This is the upper shell of a cart's top shelf, which carries a 7 kg recorder and includes the upper half of the push handle. Datum: cart middle, at the seam with the lower shell; y rearward, z up.

- Lower shell: handle outline 364 wide, y -305 to 256; screws at (±100, -288) and (±100, 239).
- Steel plate, top at z 10: screws at (±126, -150) and (±146, 109).
- Recorder: four 16 mm feet at (±95, -140) and (±95, 105), standing at z 44. Two M5 screws from below at (±134, -10) meet its bosses at z 48.
- A module arm stands on the rear handle at z 18: screws at (±12, 222) and (±12, 239).
- A spare paper pack, up to 216 wide, 297 long and 10 thick, slides in from the front on the plate.

Someone may lean on the handle with 150 N. Wiped with disinfectant; 5,000 a year.

Handle, deck and paper slot can be one ABS V0 moulding with 3 mm walls, so there are no joints to clean on top. The handle's bar is 34 mm wide and surrounds the deck, with one hand opening in front and two behind.

The deck lies at 44 mm for the feet, between two cheeks that rise to 48 mm and meet the recorder's bosses. One M5 hole is round, 5.5 mm. The other is a slot 1.5 mm longer, which takes up the scatter of shrinkage over 268 mm.

Eleven ribs under the deck stiffen it and end 13 mm above the plate, so a 10 mm pack slides beneath them. Two deeper ribs guide its sides, about 225 mm apart. The slot's mouth is open toward the seam, so the mould's core can form it without a slide.

Bosses reach down to the plate and to the lower shell. Those for the arm hang 12 mm below the handle's top, and ribs through them stiffen the bar. These ribs end at z 6, level with the bosses, because the arm's screw holes widen downward and end there too: ribs that ran on to z 2 would put 4 mm of plastic in the way of each core pin.

The model, in CadQuery:

```python
"""Shelf top."""

from math import atan, radians, tan
import cadquery as cq


def pair(*spots):
    """Each spot on the left and on the right."""
    return [(side * x, *rest) for x, *rest in spots for side in (-1, 1)]


CART_WALL = 3
LEAN = 2
BOSS = 8
PILOT = 3.4
TONGUE_H, TONGUE_PLAY = 2, 0.2  # at each seam the lower shell reaches up inside the upper one
SLIP = 1.5  # of two holes far apart, the second is a slot so much longer, for the scatter of shrinkage
SHELF_W = 364
SHELF_FRONT = -305
SHELF_REAR = 256
RAIL_H = 18
RAIL_W = 34
DECK_W = 324
DECK_FRONT = -222
DECK_REAR = 188
DECK_H = 44
CHEEK_W = 47
CHEEK_FRONT = -234
CHEEK_H = 48
FILE_W, FILE_TOP, FILE_FLOOR, FILE_RIBS = 222, 28, 10, 11  # the slot for spare paper
BRIDGE_W = 90
PLATE_SCREWS = pair((126, -150), (146, 109))
BAR_SCREWS = pair((100, SHELF_FRONT + RAIL_W / 2), (100, SHELF_REAR - RAIL_W / 2))
MOUNT_SCREWS = pair((134, -10))
ARM_SCREWS = pair((12, 222), (12, 239))


def pegs(spots, d, z0, z1, draft=0.6):
    """Round bosses or core pins, d across at z0 and growing up to z1."""
    height = z1 - z0
    tip = d / 2 + height * tan(radians(draft))
    return cq.Workplane().newObject(
        [cq.Solid.makeCone(d / 2, tip, height, cq.Vector(x, y, z0)) for x, y in spots]
    )


def hole_and_slot(spots, d, z):
    """The hole locates; the slot lies in line with it, along x."""
    return (
        cq.Workplane(origin=(0, 0, z))
        .pushPoints(spots[:1])
        .circle(d / 2)
        .pushPoints(spots[1:])
        .slot2D(d + SLIP, d)
    )


def pilots(spots, d, z0, z1):
    """Cored holes for tapping screws, d across at z0 and narrowing up to z1."""
    return pegs(spots, d, z0, z1, -0.55)


def block(width, y0, y1, z0, z1, x=0, r=0, draft=1):
    """A block that narrows from z0 toward z1."""
    base = cq.Sketch().rect(width, y1 - y0)
    if r:
        base = base.vertices().fillet(r)
    plane = cq.Plane((x, (y0 + y1) / 2, z0), (1, 0, 0), (0, 0, 1 if z1 > z0 else -1))
    return cq.Workplane(plane).placeSketch(base).extrude(abs(z1 - z0), taper=draft)


def ribs(xs, y0, y1, root, tip, thick=2, draft=0.6):
    """Ribs along y at each x, thick at the level root."""
    return cq.Workplane().newObject(
        [block(thick, y0, y1, root, tip, x, draft=draft).val() for x in xs]
    )


def off_seam(body, height):
    return cq.Solid.extrudeLinear(body.faces("<Z").val(), cq.Vector(0, 0, height))


def rebate(upper, wall, play=TONGUE_PLAY):
    """The tongue's room in the upper shell."""
    return off_seam(upper((wall - play) / 2), TONGUE_H + 0.3)


def pebble(width, front, rear, height, ends, edge, crown, inset=0):
    """Half a rounded body on its seam: ends rolled over, flanks crowned."""
    x, top, lean = width / 2 - inset, height - inset, (height - inset) * tan(radians(LEAN))
    side = (
        cq.Sketch()
        .polygon([
            (front + inset, 0),
            (rear - inset, 0),
            (rear - inset - lean, top),
            (front + inset + lean, top),
            (front + inset, 0),
        ])
        .vertices(">Y")
        .fillet(ends - inset)
    )
    # each flank is an arc that leaves the seam at LEAN and comes in by crown
    rise = height + 1
    bulge = tan((atan(crown / rise) - radians(LEAN)) / 2) / 2
    mid_x, mid_z = x - crown / 2 + bulge * rise, rise / 2 + bulge * crown
    section = (
        cq.Workplane("XZ", origin=(0, 400, 0))
        .moveTo(x, 0)
        .threePointArc((mid_x, mid_z), (x - crown, rise))
        .lineTo(crown - x, rise)
        .threePointArc((-mid_x, mid_z), (-x, 0))
        .close()
        .extrude(800)
    )
    return (
        cq.Workplane("YZ", origin=(-width, 0, 0))
        .placeSketch(side)
        .extrude(2 * width)
        .intersect(section)
        .faces("<X or >X")
        .edges("not <Z")
        .fillet(edge - inset)
    )


def rail(inset=0):
    """Half the handle that runs round the shelf, with one hand opening in front and two behind."""
    inner, top = SHELF_W / 2 - RAIL_W, RAIL_H - inset
    grow = inset + top * tan(radians(LEAN))
    body = block(SHELF_W - 2 * inset, SHELF_FRONT + inset, SHELF_REAR - inset, 0, top, r=30 - inset, draft=LEAN)
    body = body.cut(
        block(2 * (inner + grow), SHELF_FRONT + RAIL_W - grow, DECK_FRONT + 30, top, 0, r=10 + grow, draft=LEAN)
    )
    for x in (-1, 1):
        body = body.cut(
            block(
                inner - BRIDGE_W / 2 + 2 * grow, DECK_REAR - 34, SHELF_REAR - RAIL_W + grow,
                top, 0, x * (inner + BRIDGE_W / 2) / 2, 10 + grow, LEAN,
            )
        )
    return body.edges(">Z").fillet(14 - inset)


def shelf_top_body(inset=0):
    body = rail(inset).union(pebble(DECK_W - CHEEK_W, DECK_FRONT, DECK_REAR - 3, DECK_H, 30, 6, 2, inset))
    cheek = pebble(CHEEK_W, CHEEK_FRONT, DECK_REAR, CHEEK_H, 38, 15, 4, inset)
    for x, y in pair(((DECK_W - CHEEK_W) / 2, 0)):
        body = body.union(cheek.translate((x, y, 0)))
    return body


def file_slot():
    return block(FILE_W + 2, CHEEK_FRONT, DECK_FRONT + 8, 0, FILE_TOP)


roof, pitch = DECK_H - CART_WALL, FILE_W / (FILE_RIBS + 1)
room = (
    shelf_top_body(CART_WALL)
    .union(rebate(rail, CART_WALL))
    .cut(ribs([pitch * (i - FILE_RIBS // 2) for i in range(FILE_RIBS)], DECK_FRONT + 2.5, DECK_REAR - 20, roof, FILE_TOP - 5))
    .cut(ribs([-FILE_W / 2 - 2.5, FILE_W / 2 + 2.5], DECK_FRONT + 1, 130, roof, FILE_FLOOR, 2.2))
    .cut(ribs([x for x, y in ARM_SCREWS[:2]], DECK_REAR - 5, SHELF_REAR, RAIL_H - CART_WALL, RAIL_H - 12, 2.2))  # no deeper than the bosses, to let the holes' core pins in
    .cut(pegs(PLATE_SCREWS, BOSS, FILE_FLOOR, CHEEK_H))
    .cut(pegs(BAR_SCREWS, BOSS, 0, RAIL_H))
    .cut(pegs(ARM_SCREWS, BOSS, RAIL_H - 12, RAIL_H))
    .cut(pegs(MOUNT_SCREWS, 11, CHEEK_H - 4, CHEEK_H))
)
shelf = (
    shelf_top_body()
    .cut(room)
    .cut(file_slot())
    .cut(pilots(PLATE_SCREWS, PILOT, FILE_FLOOR, CHEEK_H - 7))
    .cut(pilots(BAR_SCREWS, PILOT, 0, RAIL_H - CART_WALL))
    .cut(pilots(ARM_SCREWS, PILOT + 0.2, RAIL_H - 12, RAIL_H))
    .cut(hole_and_slot(MOUNT_SCREWS, 5.5, CHEEK_H).extrude(-4))
)

result = shelf
```
